On top of a ram-driven screw in a press tool, this nut clamps the disc that keeps the screw from turning, and it takes the ram's force: the tool's upper shoe pushes on the nut going down, and going up a plate lifts the disc so that the nut pulls the screw, each with up to 2.3 kN at 50 strokes a minute. The disc has an 18 mm square hole, and above its top face the screw's M8 x 1 stud rises 8.5 mm; with the disc resting on the lifting plate, the shoe is 14.6 mm above that face. Nut and disc must slide in sideways under the shoe through a channel 65.4 mm wide, yet lose less than 1 mm of the stroke as play, and 12 nuts are needed a year.

C45 bar is turned and tapped, two flats are milled for a spanner, and the nut is blackened. Its height of 14 mm leaves 0.6 mm under the shoe: enough to slide in, and within the play allowed.

The end is closed, so the shoe presses on a whole face and not on the stud. The thread is 10 mm deep for a stud of 8.5 mm, so the nut seats on the disc before the stud can reach the end of the thread. The 7 mm hole for the tap is 12 mm deep and leaves 2 mm of the end. A common drill's point is 2.1 mm long and would break through, so the drill stops with its point at 12 mm, a flat-ended 7 mm cutter squares the bottom, and a bottoming tap cuts the thread.

The disc's square hole sets the diameter. Its sides lie 9 mm from the axis; a 25 mm nut reaches 12.5 mm, and still 10 mm at the flats, which are 20 mm apart. That leaves roughly 100 mm² of contact, or 2,300/100 = 23 MPa. On the way up the thread carries the pull over about 7.9 mm of full engagement: 2,300/(π x 8 x 7.9 x 7/8) = 13 MPa, as the nut's thread fills 7/8 of each pitch at its root. Both are low for C45.

The part in CadQuery (millimetres):

```python
"""Cap nut."""

import cadquery as cq

CAP_NUT_D = 25
CAP_NUT_H = 14
CAP_NUT_FLATS = 20
STUD_D = 8
STUD_PITCH = 1
CAP_NUT_THREAD = 10

nut = (
    cq.Workplane("XY")
    .circle(CAP_NUT_D / 2)
    .extrude(CAP_NUT_H)
    .faces(">Z")
    .chamfer(1)
    .intersect(
        cq.Workplane("XY").box(
            CAP_NUT_D + 2, CAP_NUT_FLATS, CAP_NUT_H, centered=(True, True, False)
        )
    )
    .cut(cq.Workplane("XY").circle(STUD_D / 2).extrude(CAP_NUT_THREAD))
    .cut(
        cq.Workplane("XY")
        .circle((STUD_D - STUD_PITCH) / 2)
        .extrude(CAP_NUT_THREAD + 2 * STUD_PITCH)
    )
)

result = nut
```
